Under a drone's belly this part carries the camera and a laser altimeter, about 0.2 kg, on four soft dampers; 150 a year. Datum: the aircraft's axis, nose at -y. The dampers snap into Ø8 holes at x = ±70, y = -106 and 20. The camera's pan motor hangs at (0, -98) on three M2.5 on a 19 mm circle, the first at 30° from +x, with leads through its middle. A stop post hangs at (0, -77.5) on an M2.5. The altimeter's housing, 86 mm across at the top, hangs about the axis on three 2.9 mm screws at radius 36, the first at +y; its lead comes from above. A 44 x 26 mm controller is taped on top at (0, -60). Payload spacers with a driver need a clear way of 14 mm at the corners of a 100 mm square. The plate that the dampers hang from is 15 mm above.

The load is small and everything mounts flat, on top or underneath, so the plate is routed from 2.5 mm phenolic laminate. That thickness also suits the necks of the snap-in dampers.

The dampers stand wide apart, 140 mm across and 126 mm along, so the camera's swing tilts the plate little. The outline follows from that: 160 mm wide at the four ears and waisted to 108 mm between them, which saves weight where nothing is fixed.

The payload's spacers need 14 mm at the corners of the 100 mm square. These holes break through the edge of the waist and of the rear, so they become open notches, with their corners rounded to 1 mm against cracking.

A 48 mm opening about the axis lets the altimeter's lead down and leaves a ring for its three screws. An 8 mm hole over the pan motor passes the camera's leads.

CAD program (CadQuery, mm):

```python
"""Gimbal plate."""

import math
import cadquery as cq

PLATE_HOLE = 2.8
PAYLOAD_PITCH = 100
PAYLOAD_WAY = 14
MOUNT_T = 2.5
DAMPER_NECK = 8
MOUNT_W, MOUNT_Y, DAMPER_X, DAMPER_Y, MOUNT_WAIST, MOUNT_CORNER = 160, (-116, 60), 70, (-106, 20), 54, 9
GIMBAL_Y = -98
PAN_PCD = 19
CONE = [(43, 0), (38, -36), (28, -64)]
CONE_SCREW_R = 36
PAN_STOP_R = 20.5


def polar(r, angle):
    return r * math.cos(math.radians(angle)), r * math.sin(math.radians(angle))


def grid(pitch, at=(0, 0)):
    return [(at[0] + i * pitch[0] / 2, at[1] + j * pitch[1] / 2) for i in (-1, 1) for j in (-1, 1)]


def ring(pcd, count, start=0):
    return [polar(pcd / 2, start + 360 * k / count) for k in range(count)]


PAYLOAD_HOLES = grid((PAYLOAD_PITCH, PAYLOAD_PITCH))
DAMPERS = [(side * DAMPER_X, y) for side in (-1, 1) for y in DAMPER_Y]
PAN_STOP_AT = (0, GIMBAL_Y + PAN_STOP_R)
PAN_HOLES = ring(PAN_PCD, 3, 30)
CONE_HOLES = ring(2 * CONE_SCREW_R, 3, 90)


def mount_plate(back, thickness):
    """A waisted plate with an ear at each damper."""
    front, ear = MOUNT_Y[0], DAMPER_Y[0] - MOUNT_Y[0]
    right = [
        (MOUNT_W / 2, front),
        (MOUNT_W / 2, DAMPER_Y[0] + ear),
        (MOUNT_WAIST, DAMPER_Y[0] + 3 * ear),
        (MOUNT_WAIST, DAMPER_Y[1] - 3 * ear),
        (MOUNT_W / 2, DAMPER_Y[1] - ear),
        (MOUNT_W / 2, DAMPER_Y[1] + ear),
        (MOUNT_WAIST + 4, back),
    ]
    return (
        cq.Workplane("XY")
        .polyline(right + [(-x, y) for x, y in reversed(right)])
        .close()
        .extrude(thickness)
        .edges("|Z")
        .fillet(MOUNT_CORNER)
        .pushPoints(DAMPERS)
        .circle(DAMPER_NECK / 2)
        .cutBlind(thickness)
    )


def at_payload_hole(edge):
    c = edge.Center()
    return min(math.dist((c.x, c.y), p) for p in PAYLOAD_HOLES) < PAYLOAD_WAY / 2 + 0.1


result = (
    mount_plate(CONE[0][0] + 3, MOUNT_T)
    # a payload's spacers and a driver pass
    .pushPoints(PAYLOAD_HOLES)
    .circle(PAYLOAD_WAY / 2)
    .cutBlind(MOUNT_T)
    .edges("|Z")
    .filter(at_payload_hole)
    .fillet(1)
    .pushPoints([PAN_STOP_AT, *((x, y + GIMBAL_Y) for x, y in PAN_HOLES)])
    .circle(PLATE_HOLE / 2)
    .cutBlind(MOUNT_T)
    .pushPoints([(0, GIMBAL_Y)])
    .circle(8 / 2)
    .cutBlind(MOUNT_T)
    .pushPoints(CONE_HOLES)
    .circle(3.4 / 2)
    .cutBlind(MOUNT_T)
    .pushPoints([(0, 0)])
    .circle(24)
    .cutBlind(MOUNT_T)
)
```
